- Drives the wave generator of a robot wrist's reducer from a toothed belt.
- Datum: the wrist's middle plane; distances in mm along the shaft.
- Tip bearing 8×16×5 at 48.4, free to float.
- Wave generator: bore 12, from 63.3 to 73.3, with a 4×4×8 key. It thrusts up to 174 N either way.
- Input bearing 12×24×6, from 73.3 to 79.3, fixed in a plate. This bearing must locate the shaft.
- The plate has a recess of Ø44 with its floor at 80.3; a cover lies at 94.5.
- Belt: 5 mm round-tooth pitch, 9 wide, middle at 87. The motor's pulley has 24 teeth and a flange on the cover's side; the ratio is 1:1.
- Peak 2.45 N m, 4400 rpm. 300 a year.

Pulley and shaft could be two pieces, but a joint between them would cost length and add runout beside a precise gear. I turn them in one from C45, with both bearing seats cut in one chucking, then mill the teeth and keyway and blacken the piece.

It has 24 grooves on a 37.06 mm diameter, 10 mm wide for the 9 mm belt. One flange of 42 mm stands on the inner side. The motor's pulley has the other, so the belt is held both ways.

The belt pulls with 2.45 / 0.0191 = 128 N. I allow twice that for tension. It acts 10.7 mm from the middle of the input bearing and bends the 12 mm shaft with 2740 / 170 = 16 MPa.

A 15 mm shoulder meets the input bearing's inner ring. The wave generator stands against its other side, and a circlip groove at 63.3 mm holds the stack. Thrust therefore goes into that bearing, and the 8 mm tip floats.

The input bearing's press seat is 12.01 mm, and ends at 73.3. Run on under the wave generator, it would be up to 0.01 mm too thick for its 12 mm bore, which has to slide on: from 59.3 to 73.3 the shaft is 12 h6. The tip is pressed into its bearing too, and a sharp end would catch in the bore, so it has a 0.3 mm chamfer to lead the bearing on.

CAD program (build123d, mm):

```python
"""Reducer pulley."""

import math
from typing import NamedTuple
from build123d import *

STOCK = 3  # pocket()'s allowance for castings; this turned piece doesn't use it
FLOAT = 0.4  # end play of a gear or shaft, in one bearing's seat
PULLEY_TEETH = 24
BELT_PITCH = 5
BELT_AT = 87
PULLEY_FACE = 10
J5_INPUT_BEARING_AT = 73.3
J5_INPUT_BEARING, J5_TIP_BEARING, J5_INPUT_KEY, J5_CLAMP_THICK = (12, 24, 6), (8, 16, 5), (4, 4, 8), 3
J5_WALL = (32, 45)
J5_BOSS_THICK = 5
J5_HUB_LENGTH = 10
J5_CLAMP_AT = J5_WALL[1] + J5_BOSS_THICK


def up(z, x=0, y=0):
    return Plane((x, y, z), (1, 0, 0), (0, 0, 1))


def rear(x, y=0, z=0):
    """Faces +x; its axes are y and z."""
    return Plane((x, y, z), (0, 1, 0), (1, 0, 0))


def outline(points):
    """A face through (u, v) corners. A third number rounds that corner; "arc" makes the point the middle of an arc."""
    edges, points = [], list(points)
    for k, point in enumerate(points):
        before, after = points[k - 1], points[(k + 1) % len(points)]
        if point[-1] == "arc":
            edges.append(Edge.make_three_point_arc(before[:2], point[:2], after[:2]))
        elif after[-1] != "arc":
            edges.append(Edge.make_line(point[:2], after[:2]))
    face = Face(Wire(edges))
    for point in points:
        if len(point) == 3 and point[2] != "arc":
            face = face.fillet_2d(point[2], [face.vertices().sort_by_distance(point[:2])[0]])
    return face if face.normal_at().Z > 0 else -face


def slot(length, d, u=0, v=0):
    """Along u; length lies between the centres of its ends."""
    a, b, r = u - length / 2, u + length / 2, d / 2
    return outline([(a, v - r), (b, v - r), (b + r, v, "arc"), (b, v + r), (a, v + r), (a - r, v, "arc")])


def turned(profile, plane=Plane.XY, mode=Mode.ADD):
    """Revolves a profile of (radius, height) about a plane's normal, in the part that is being built."""
    revolve(plane * (Plane.XZ * outline(profile)), Axis(plane.origin, plane.z_dir), mode=mode)


def band(inner, outer, z0, z1):
    return [(inner / 2, z0), (outer / 2, z0), (outer / 2, z1), (inner / 2, z1)]


class Cut(NamedTuple):
    """A machined feature. Its plane faces the tool; it goes depth below the plane and clears what stands up to above over it."""
    kind: str
    name: str
    plane: Plane
    at: tuple = ((0, 0),)
    d: float = 0
    depth: float = 0
    above: float = 0
    inner: float = 0
    lead: float = 0
    pitch: float = 0
    drill_depth: float = 0
    sketch: Face = None
    tool: float = 0


def pocket(name, plane, sketch, depth=0, above=STOCK + 1, tool=20):
    return Cut("pocket", name, plane, depth=depth, above=above, sketch=sketch, tool=tool)


def tap_drill(cut):
    return round(round((cut.d - cut.pitch) * 20) / 20, 2) if cut.kind == "tap" else cut.d - 0.2


def removed(cut):
    """The solids that a feature takes away."""
    if cut.sketch:
        return [Solid.extrude(cut.plane.offset(-cut.depth) * face, cut.plane.z_dir * (cut.depth + cut.above)) for face in cut.sketch.faces()]
    r, top, point = cut.d / 2, cut.above, math.tan(math.radians(20))
    if cut.kind == "drill":
        profile = [(0, top), (0, -cut.depth - r * point), (r, -cut.depth), (r, top)]
    elif cut.kind in ("tap", "ream"):
        core = tap_drill(cut) / 2
        unfinished = [(core, -cut.depth)] if cut.drill_depth != cut.depth else []
        profile = [(0, 0), (0, -cut.drill_depth - core * point), (core, -cut.drill_depth), *unfinished, (r, -cut.depth), (r, 0)]
    else:
        inner = cut.inner / 2
        mouth = [(r, -cut.lead), (r + cut.lead, 0)] if cut.lead else [(r, top)]
        profile = [(inner, top), (inner, -cut.depth), (r, -cut.depth), *mouth, *([(r + cut.lead, top)] if cut.lead and top else [])]
    shape = Solid.revolve(Plane.XZ * outline(profile), 360, Axis.Z)
    return [cut.plane.location * Pos(u, v) * shape for u, v in cut.at]


def machine(cuts):
    """Takes the features out of the part that is being built."""
    for cut in cuts:
        add(removed(cut), mode=Mode.SUBTRACT, clean=False)


class Spun(NamedTuple):
    """A turned blank along z: steps of (diameter, from, to) outside and inside, from low z to high, and grooves of the same form with the diameter that they are cut from."""
    outside: list
    inside: list
    grooves: tuple = ()
    lead: float = 0.5


def contour(steps, lead, way):
    """The corners along a row of steps, with a chamfer on each corner that stands proud, from 8 mm diameter up; way is 1 outside and -1 inside."""
    points = []
    for k, (d, z0, z1) in enumerate(steps):
        for z, into, other in ((z0, 1, steps[k - 1][0] if k else None), (z1, -1, steps[k + 1][0] if k + 1 < len(steps) else None)):
            proud = other is None or way * (d - other) > 2.5 * lead
            points += [(d / 2 - way * lead, z), (d / 2, z + into * lead)][::into] if proud and d >= 8 else [(d / 2, z)]
    return points


def spin(blank):
    inside = contour(blank.inside, blank.lead, -1) if blank.inside else [(0, blank.outside[0][1]), (0, blank.outside[-1][2])]
    turned(contour(blank.outside, blank.lead, 1) + inside[::-1])
    for d, z0, z1, wall in blank.grooves:
        turned(band(*sorted((d, wall + math.copysign(1, wall - d))), z0, z1), mode=Mode.SUBTRACT)


def steps(start, *pairs):
    """(diameter, end) after (diameter, end), from start."""
    return [(d, z0, z1) for (d, z1), z0 in zip(pairs, (start, *(p[1] for p in pairs)))]


J5_CLAMP_TOP = J5_CLAMP_AT + J5_CLAMP_THICK
J5_TIP_AT = J5_CLAMP_TOP - J5_TIP_BEARING[2] + FLOAT
PULLEY_PITCH_R = PULLEY_TEETH * BELT_PITCH / (2 * math.pi)
PULLEY_R, PULLEY_GROOVE, PULLEY_DEPTH, PULLEY_FLANGE = round(PULLEY_PITCH_R - 0.57, 2), 3.2, 2.2, 42
J5_HUB_AT, J5_SHAFT, CIRCLIP = J5_INPUT_BEARING_AT - J5_HUB_LENGTH, J5_INPUT_BEARING[0], (11.5, 1.1, 1)  # DIN 471: groove, its width, the ring's
REDUCER_PULLEY = Spun(steps(J5_TIP_AT, (J5_TIP_BEARING[0] + 0.01, J5_TIP_AT + J5_TIP_BEARING[2]), (10, J5_HUB_AT - 4),
                            (J5_SHAFT - 0.005, J5_INPUT_BEARING_AT),  # h6, so that the wave generator slides on
                            (J5_SHAFT + 0.01, J5_INPUT_BEARING_AT + J5_INPUT_BEARING[2]),  # the input bearing's press seat
                            (J5_SHAFT + 3, BELT_AT - PULLEY_FACE / 2 - 1.2), (PULLEY_FLANGE, BELT_AT - PULLEY_FACE / 2), (2 * PULLEY_R, BELT_AT + PULLEY_FACE / 2)), [],
                      [(CIRCLIP[0], J5_HUB_AT - CIRCLIP[1], J5_HUB_AT, J5_SHAFT)], 0.3)
J5_KEY_ON = rear(J5_SHAFT / 2, 0, J5_HUB_AT + J5_HUB_LENGTH / 2)
J5_KEY_SKETCH, J5_KEY_DEPTH = Rot(0, 0, 90) * slot(J5_INPUT_KEY[2] - J5_INPUT_KEY[0], J5_INPUT_KEY[0]), 2.5


def pulley_grooves(plane):
    groove = slot(4, PULLEY_GROOVE, PULLEY_R - PULLEY_DEPTH + PULLEY_GROOVE / 2 + 2)
    return pocket("tooth grooves", plane, Sketch([Rot(0, 0, 360 * (k + 0.5) / PULLEY_TEETH) * groove for k in range(PULLEY_TEETH)]), PULLEY_FACE, 0, 3)


def reducer_pulley_cuts():
    return [pulley_grooves(up(BELT_AT + PULLEY_FACE / 2)), pocket("keyway", J5_KEY_ON, J5_KEY_SKETCH, J5_KEY_DEPTH, 0, 3)]


blank = REDUCER_PULLEY
cuts = reducer_pulley_cuts()

with BuildPart() as part:
    spin(blank)
    machine(cuts)

result = part.part
```
